A clutch lever draws its pressure plate through this pin, which passes through two lugs with 10 mm holes, 17 mm apart and 28 mm over their outer faces, and through the lever's hard bush between them, 15.8 mm long and 10 mm across in the direction of pull. The pull reaches 8 kN, the pin turns a few degrees in the bush at every stroke, and a fitter must be able to put it in from one side, secure it and take it out again at an overhaul. We need 9,000 a year for a dusty clutch that sees 150 °C.

The pin has a plain 9.96 mm shank for a running fit in both lugs and bush. Taking the lug centres 22.5 mm apart, bending is 4,000 × (11.25 - 3.95) = 29.2 N m, about 300 MPa.

One end has a 14 × 3 mm head. The other has a 3.2 mm cross hole for a standard split pin, which comes out with pliers. The hole's near edge is 28.9 mm from the head, so the 28 mm over the lugs fits with 0.9 mm to spare, and the hole lies outside the loaded length. The shank is 35 mm long, with a 0.6 mm chamfer to find the holes.

Cold heading suits this shape: the head takes only about 6 mm of wire. The steel is 16MnCr5, cross-drilled while soft, then case-hardened to 60 HRC against the bush and ground on the shank.

The part in FreeCAD (millimetres):

```python
"""Plate pin."""

import FreeCAD as App
import Part
from FreeCAD import Vector

EDGE = 0.3  # broken edges
BORE_D = 10
PLATE_PIN_D = BORE_D - 0.04  # running fit in the bush, whose bore closes by up to 0.02 when it is pressed into the lever
PLATE_PIN_L = 35  # under the head
PLATE_PIN_HEAD_D, PLATE_PIN_HEAD_H = 14, 3
PIN_CHAMFER = 0.6
CROSS_HOLE_D = 3.2  # for the ISO 1234 split pin that is fitted with the pressure plate
CROSS_HOLE_END = 4.5


def circles(shape):
    return [e for e in shape.Edges if isinstance(e.Curve, Part.Circle)]


head = Part.makeCylinder(PLATE_PIN_HEAD_D / 2, PLATE_PIN_HEAD_H, Vector(0, 0, -PLATE_PIN_HEAD_H))
head = head.makeFillet(EDGE, circles(head))
shank = Part.makeCylinder(PLATE_PIN_D / 2, PLATE_PIN_L)
cross_hole = Part.makeCylinder(
    CROSS_HOLE_D / 2,
    2 * PLATE_PIN_D,
    Vector(-PLATE_PIN_D, 0, PLATE_PIN_L - CROSS_HOLE_END),
    Vector(1, 0, 0),
)

pin = head.fuse(shank).removeSplitter()

# the root of the shank, inside the edge of the head
root = PLATE_PIN_D / 2 + EDGE
pin = pin.makeFillet(
    EDGE, [e for e in circles(pin) if e.Curve.Radius < root and abs(e.Curve.Center.z) < EDGE]
)
pin = pin.makeChamfer(
    PIN_CHAMFER, [e for e in circles(pin) if e.Curve.Center.z > PLATE_PIN_L - EDGE]
)
pin = pin.cut(cross_hole)

result = pin
Part.show(result)
```
